Cables and air tubes come up through the head plate of a robot's lift, and part there for the arm and an outside hose. They need a cover that a fitter can lift off.

Datum: plate top z = 0, column centre x = y = 0.

- Stands on the plate, which ends at x = ±125 and y = 230. The arm's foot ends at y = 102.
- Cables and tubes come up through an opening in the plate, x = 89 to 115, y = 147 to 217.
- Four posts, 45 mm tall with M4 threads, at x = −105 and 45, y = 164.5 and 212.
- Hose elbow, M32 thread, through the +x side at y = 160, z = 23.
- Rubber bush for a 24 mm hole, facing the arm's foot at x = 0, z = 28.
- Cable tie bar inside the +x side: two M4 threads at y = 192 and 214, z = 30.
- The arm turns above z = 100.
- Carton dust, knocks, pull on the hose.
- Quantity: 400 a year.

One laser-cut blank of 1.5 mm steel with four sides folded down makes the whole cover. At 400 a year it needs no tool of its own.

The posts set the height: the roof lies on them at 45 mm, and four M4 screws hold it. The sides come down to the plate. In plan it is 250 by 115.5 mm, flush with the plate at the sides and the back. The front stops at y = 114.5, which leaves 12.5 mm to the arm's foot for the bush and its cables.

The hose elbow sits in a 32.5 mm slot, near the middle of the side's height, where the folded roof edge stiffens the sheet against the hose's pull. The tie bar is screwed to that same side, so tubes and cables are held beside the opening they come up through. The tubes leave 43 mm from the bar, the arm's cables about 150 mm.

The folds stop 3.5 mm short of each corner, which lets all four be bent without welding. Powder coating covers it. The folds leave each corner open by 2.8 mm from plate to roof, which would let carton dust in: a bead of sealant closes all four after coating.

Cables and tubes run out through two of the sides, and closed holes there would trap the cover once it is wired. So both holes open down to the lower edge, as slots 24 and 32.5 mm wide. With the roof's four screws and the tie bar's two out, the cover lifts away and leaves bush, elbow and bar behind. The elbow's nut is set only finger-tight, so that the sheet can slide, and a drop of glue on its thread keeps knocks and the hose's pull from working it loose. Rubber strips fill both slots, under the bush and under the elbow, against dust. They are grooved to grip the sheet's edges and are not glued, so that they slide out as the cover lifts.

The model, in CadQuery:

```python
"""Cable box. A lid with four folded sides, standing on z = 0. Its open corners are sealed after coating."""

import cadquery as cq

CLEARANCE = {3: 3.4, 4: 4.5, 5: 5.5, 6: 6.6, 8: 9, 10: 11, 12: 13.5, 14: 15.5, 20: 22}
SHEET = 1.5
FOLD_R = 1.5
COLUMN_W = 250
COLUMN_D = 225
HEAD_REAR = 230
RELIEF_Y = 203
RELIEF_Z = 30
RELIEF_PITCH = 22
BOX_H = 45
ELBOW_Y = 160
ELBOW_Z = 23
FOOT_PORT_Z = 32

BOX_Y0 = COLUMN_D / 2 + 2

x, top, bend = COLUMN_W / 2, BOX_H + SHEET, SHEET + FOLD_R
y0, y1 = BOX_Y0, HEAD_REAR


def folded(plane, width):
    """Section of the sheet across the box: the top and two sides, each bent to the inner radius FOLD_R."""
    return (
        cq.Workplane(plane, origin=(0, (y0 + y1) / 2, 0))
        .moveTo(-width / 2, 0)
        .vLineTo(top - bend)
        .tangentArcPoint((bend, bend))
        .hLineTo(width / 2 - bend)
        .tangentArcPoint((bend, -bend))
        .vLineTo(0)
        .hLine(-SHEET)
        .vLineTo(top - bend)
        .tangentArcPoint((-FOLD_R, FOLD_R))
        .hLineTo(-width / 2 + bend)
        .tangentArcPoint((-FOLD_R, -FOLD_R))
        .vLineTo(0)
        .close()
    )


def box_spots():
    return [(x, y) for x in (-105, 45) for y in (BOX_Y0 + 50, HEAD_REAR - 18)]


box = folded("YZ", y1 - y0).extrude(x - bend - 0.5, both=True)
box = box.union(folded("XZ", 2 * x).extrude((y1 - y0) / 2 - bend - 0.5, both=True))

# The hose's elbow in the box's side, and the bush for the arm's cables in its front:
# slots, open at the lower edge, so that the wired box lifts off
elbow_port = (
    cq.Workplane("YZ", origin=(x - SHEET, ELBOW_Y, 0))
    .slot2D(2 * ELBOW_Z + 32.5, 32.5, 90)
    .extrude(SHEET)
)
foot_port = (
    cq.Workplane("XZ", origin=(0, y0 + SHEET, 0))
    .slot2D(2 * (FOOT_PORT_Z - 4) + 24, 24, 90)
    .extrude(SHEET)
)
box = box.cut(elbow_port).cut(foot_port)

top_holes = (
    cq.Workplane("XY", origin=(0, 0, BOX_H))
    .pushPoints(box_spots())
    .circle(CLEARANCE[4] / 2)
    .extrude(SHEET)
)
relief_holes = (
    cq.Workplane("YZ", origin=(x - SHEET, RELIEF_Y, RELIEF_Z))
    .rarray(RELIEF_PITCH, 1, 2, 1)
    .circle(CLEARANCE[4] / 2)
    .extrude(SHEET)
)
result = box.cut(top_holes).cut(relief_holes)
```
